A chip basket stands on a coolant tank. Its floor and two walls are one folded 3 mm sheet, 570 mm wide outside, 215 high and 564 long, with an outside bend radius of 6 mm. Both ends are open. Your part closes one end; 40 are needed a year.

Take the middle of the end's outside face as datum. A lifting handle of 10 mm rod will be welded on at x ±95, z 0; its grip's centre line is 38 mm out. Two people lift the basket when it is full, 40 kg in all, so each handle carries 200 N. Wet, sharp chips press on the inside. The finished basket is 570 mm square, and nothing but the handle may project beyond that.

A flat plate is enough here. It is laser-cut from 3 mm S235, like the folded sheet it joins, so both sides of the weld heat alike.

The outline is 570 x 215 mm, the same as the shell's outside, and the plate lies against the shell's cut ends. Its corners have a 6 mm radius. At the bottom that follows the outside of the fold, so no sharp tip stands proud where hands reach under.

The handle's pull acts 38 mm out and tips the plate with 200 x 38 = 7.6 N m. Welded along its floor and both uprights, the sheet carries this without a doubler. I leave the top edge unfolded, which keeps the part free of bending. The plate has no holes. The handle's legs are welded to its face and need none, and through an 8 mm hole beside them sharp chips and coolant could come right behind the hand that lifts.

The part in CadQuery (millimetres):

```python
"""Basket side. The origin is in the middle of the sheet's thickness, 1.5 behind the datum on the outside face; z points up."""

import cadquery as cq

THICK = 3
BASKET = 570
BASKET_H = 215

result = cq.Workplane("XY").box(BASKET, THICK, BASKET_H).edges("|Y").fillet(2 * THICK)
```
